This is an upright end leg of the three-legged core in a 40 kVA, 50 Hz transformer; it carries the flux through one phase's coils, which work at 2.62 V a turn. Two horizontal yokes, 100 mm high and of the same cross-section as this leg, meet it at its ends with their centrelines 182 mm above and below its middle, leaving a window 264 high toward the next leg, 220 away. The coils come on a round tube of 114 mm bore that must slide over the leg with 2 mm to spare all round, the leg itself may lose 13 W before the extra loss at the joints, it stands in oil that can reach 115 °C, and 1,000 are needed a year.

Low idle loss in a round bore decides this part. It is a stack of 0.23 mm grain-oriented sheet, sheared with the grain along the leg.

- **Section:** four steps, 100, 85, 65 and 40 wide, stacked to 45, 69, 88 and 102. Their corners lie within Ø110, which leaves 2.2 mm in the tube. They fill 83 cm², about 80 of it iron; the largest square in the same circle would hold only 60.
- **Flux:** 2.62/(4.44 × 50 × 0.0080) = 1.48 T.
- **Loss:** 80 cm² × 36.4 cm × 7.65 g/cm³ is 22 kg, and at 0.58 W/kg that makes 12.9 W.
- **Ends:** cut at 45°, so that the flux turns the corner with the least travel across the grain. On the widest sheets the outer edge is nominally 464 long and the inner 264.
- **Lap:** the cuts step by 2 mm every two sheets, up to 4 mm to either side. Leg and yoke sheets then interleave, and no joint runs straight through the stack.

CAD program (OpenSCAD, mm):

```openscad
// Outer limb, drawn lying flat: its middle is the origin, +y is up in the transformer, and the window lies toward -x.

$fn = 96;

WINDOW_H = 264;
PACKETS = [[100, 45], [85, 69], [65, 88], [40, 102]];  // strip width and stack over it: four steps, 80 cm2 of iron
BOOKS = [4, 2, 2, 1];  // books in each half packet; only the outermost steps are drawn, a book thick
MITRE_LAP = 4;
YOKE_H = PACKETS[0][0];

h = (WINDOW_H + YOKE_H) / 2;

function books_below(i) = i == 0 ? 0 : books_below(i - 1) + BOOKS[i - 1];

// Outline of a sheet, mitred at both ends.
module strip(w, lap) {
    polygon([[w, lap - h - w], [w, h + w - lap], [-w, h - w - lap], [-w, w - h + lap]]);
}

// Packets of laminations from z = 0 up. The lap changes sides from book to book, so that limbs and yokes interleave.
module half_bar() {
    for (i = [0 : len(PACKETS) - 1]) {
        width = PACKETS[i][0];
        z = i == 0 ? 0 : PACKETS[i - 1][1] / 2;
        book_t = (PACKETS[i][1] / 2 - z) / BOOKS[i];
        for (j = [0 : BOOKS[i] - 1]) {
            lap = (books_below(i) + j) % 2 == 0 ? MITRE_LAP : -MITRE_LAP;
            translate([0, 0, z + j * book_t])
                linear_extrude(height = book_t)
                    strip(width / 2, lap);
        }
    }
}

union() {
    half_bar();
    mirror([0, 0, 1]) half_bar();
}
```
